This plate carries the steered drive wheel of a driverless truck. Datum: the steering axis; x across, y toward the forks, in mm.

- Below hangs a slewing bearing: outer ring 240 across, held by twelve M8 screws from below on a 217 circle. Its inner ring, 178 across and level with the outer ring's top, turns with the wheel. So does the gearbox's neck, 115 across, which rises through the plate to the motor.
- Four posts, 40 in diameter with M12 threads, at (±150, ±125).
- On top, at (±159, 0), stand the steering reducer and an angle encoder: flanges 94 square, pilots 70, four M6 screws on a 78 square, shafts pointing down. Each shaft carries an 18-tooth pinion, 60 across, which goes in through the plate and meshes with an 88-tooth ring gear, module 3, under the bearing's inner ring.
- M6 fixings for brackets at (±16, -132) and (-86, ±105).
- Room: 436 x 340.
- Wheel load 11.8 kN upward, with 7.1 kN sideways at the floor, 311 below the plate.
- 200 a year.

Bearing and both gear shafts must sit true to one another, so one plate locates all three. I laser-cut it from 20 mm S355 and machine the bearing's seat and both 70 mm pilots in one set-up.

The seat is 240.1 across and 3 deep in the underside. It takes the 7.1 kN side force on its rim, so the M8 screws aren't sheared, and it leaves 17 mm of plate for their threads. The middle opening is 192: 7 clear of the turning inner ring on each side, with a land left for the outer ring.

The outline, 414 x 310 with R30 corners, just covers the two flanges (159 + 47 = 206) and reaches 10 past the posts. The post holes are 13.5 for M12. Seen from below, 4 mm of metal remains between the seat's rim and each pilot bore.

The part in build123d (millimetres):

```python
"""Drive plate. The slewing bearing's seat lies in its underside."""

import math
from build123d import *

DRIVE_Y = -403
MODULE = 3
GEAR_TEETH = 88
PINION_TEETH = 18
PINION_X = MODULE * (GEAR_TEETH + PINION_TEETH) / 2
PLATE_T = 20
PLATE_L = 414
PLATE_W = 310
PLATE_HOLE = 192
PLATE_SEAT = 3
POST_X = 150
POST_Y = 125
SMALL_PILOT = 70
SMALL_PITCH = 78
BRACE_Y = 105
BRACE_FOOT_X = -86
STAY_SCREW_X = 16
STAY_SCREW_Y = -535
SLEWING_OD = 240  # outer diameter
SLEWING_N = 12  # holes in each ring
SLEWING_PCO = 217  # outer ring's holes' circle
UP = (0, 0, 1)
DOWN = (0, 0, -1)
RIGHT = (1, 0, 0)
REAR = (0, 1, 0)
SIDES = (-1, 1)
CUT = Mode.SUBTRACT
CLEAR = {3: 3.4, 4: 4.5, 5: 5.5, 6: 6.6, 8: 9, 10: 11, 12: 13.5, 16: 17.5}


def sin(a):
    return math.sin(math.radians(a))


def cos(a):
    return math.cos(math.radians(a))


def at(x, y, z, way=UP, across=None):
    """The place whose z points along way, and whose x along across."""
    return Location(Plane((x, y, z), across or (REAR if abs(way[0]) > 0.9 else RIGHT), way))


def grid(dx, dy, x=0, y=0):
    """The corners of a rectangle about x, y."""
    return [(x + i * dx / 2, y + k * dy / 2) for i in SIDES for k in SIDES]


def circle_of(pcd, count, first=0):
    return [(pcd / 2 * cos(first + 360 * k / count), pcd / 2 * sin(first + 360 * k / count)) for k in range(count)]


def holes(d, points):
    """Round holes in the open sketch."""
    with Locations(*points):
        Circle(d / 2, mode=CUT)


def drill(d, depth, *places):
    """Holes in the open part, each from its place down that place's z."""
    with Locations(*places):
        Cylinder(d / 2, depth, align=(Align.CENTER, Align.CENTER, Align.MAX), mode=CUT)


POSTS = grid(2 * POST_X, 2 * POST_Y)
BRACE_FEET = [(BRACE_FOOT_X, k * BRACE_Y) for k in SIDES]
SMALL_SCREWS = grid(SMALL_PITCH, SMALL_PITCH)

with BuildPart() as plate:
    with BuildSketch():
        RectangleRounded(PLATE_L, PLATE_W, 30)
        holes(PLATE_HOLE, [(0, 0)])
        holes(SMALL_PILOT, [(s * PINION_X, 0) for s in SIDES])
        holes(CLEAR[12], POSTS)
        holes(8, circle_of(SLEWING_PCO, SLEWING_N))
        holes(6, [(s * PINION_X + x, y) for s in SIDES for x, y in SMALL_SCREWS])
        holes(6, [(s * STAY_SCREW_X, STAY_SCREW_Y - DRIVE_Y) for s in SIDES] + BRACE_FEET)
    extrude(amount=PLATE_T)
    drill(SLEWING_OD + 0.1, PLATE_SEAT, at(0, 0, 0, DOWN))

result = plate.part
```
